- In a painting robot, cables pass from the sealed base into a column that is open to the booth. This piece shuts the passage round them and keeps them in place.
- It sits in the lower end of a smooth plastic tube with a 29 mm bore.
- Twelve cables go through side by side: nine of 4 mm, two of 5 mm and an earth wire of 3.6 mm. Their lower ends carry sockets or a terminal, 8 mm wide or more.
- The tube turns up to 170° each way. The cables twist in the base above it, and must not turn or rub here.
- Overspray of water-borne paint and damp air come from below; there is no pressure. Grease from the cables may reach it.
- Yearly need: 300.

One common hole would leave gaps between round cables, so each cable gets a hole of its own diameter. Twelve holes fit a grid of four by three at 5.6 mm pitch. The thinnest web, between a 5 mm and a 4 mm hole, is 1.1 mm. Outside the corner holes at least 2.2 mm of rim remains.

The disc is 29.6 mm across for a 29 mm bore. That squeeze of 0.3 mm a side holds it in the tube and closes the holes on the cables.

The cables' ends, 8 mm wide or more, don't pass closed holes of 3.6 to 5 mm. So the disc has ten knife cuts through its full thickness, by which the cables are laid in from the side before it is pushed into the tube: one from each of the eight holes in the two outer rows straight to the rim, and one from each end of the middle row through the outer hole into the inner one. The 1.6 mm web between the two inner holes keeps the disc in one piece. The cuts take no rubber away, and the squeeze shuts them in the tube; the model draws them 0.1 mm wide, so that they show.

NBR stands grease and water-borne paint. The shape is the same through its 5 mm thickness, so it is cut from sheet and needs no mould.

The model, in FreeCAD:

```python
"""J1 grommet."""

import FreeCAD as App
import Part
from FreeCAD import Vector


def bore(d, z0, z1, spot):
    x, y = spot
    return Part.makeCylinder(d / 2, z1 - z0, Vector(x, y, z0))


def slit(du, dv, z0, z1, spot):
    x, y = spot
    return Part.makeBox(du, dv, z1 - z0, Vector(x - du / 2, y - dv / 2, z0))


GROMMET, GROMMET_SQUEEZE = 5, 0.3  # thickness, and oversize a side
LANE = 5.6
CUT = 0.1  # width at which the knife cuts are drawn; the knife takes no rubber away


class Cable:
    """A cable of the harness: its diameter d, and its column and row in this grommet."""

    def __init__(self, name, d, column, row):
        self.name = name
        self.d = d
        self.column = column
        self.row = row

    @property
    def at_j1(self):
        return self.column * LANE, self.row * LANE


HARNESS = (Cable("user", 4, 1.5, -1), Cable("J6 encoder", 4, 1.5, 0), Cable("J3 power", 5, -1.5, -1), Cable("J6 power", 4, -0.5, -1),
           Cable("J3 encoder", 4, 0.5, -1), Cable("J5 encoder", 4, 0.5, 0), Cable("J5 power", 4, -0.5, 0), Cable("J4 encoder", 4, 1.5, 1),
           Cable("J4 power", 4, -0.5, 1), Cable("J2 encoder", 4, 0.5, 1), Cable("J2 power", 5, -1.5, 1))
EARTH_WIRE = Cable("earth", 3.6, -1.5, 0)
SLEEVE_1 = (29, 34, 48, 2.5, 94, 11)  # bore, tube, flange, flange thickness, length, nose

grommet = Part.makeCylinder(SLEEVE_1[0] / 2 + GROMMET_SQUEEZE, GROMMET)
cuts = [bore(c.d, 0, GROMMET, c.at_j1) for c in (*HARNESS, EARTH_WIRE)]
# The cables are laid in through these cuts, as their ends don't pass the holes
reach = SLEEVE_1[0] / 2  # of a cut, from the middle of a hole to beyond the rim
cuts += [slit(CUT, reach, 0, GROMMET, (c.column * LANE, c.row * (LANE + reach / 2))) for c in HARNESS if c.row]
cuts += [slit(reach, CUT, 0, GROMMET, (side * (LANE + reach) / 2, 0)) for side in (1, -1)]  # through the outer hole into the inner one

result = grommet.cut(cuts)
Part.show(result)
```
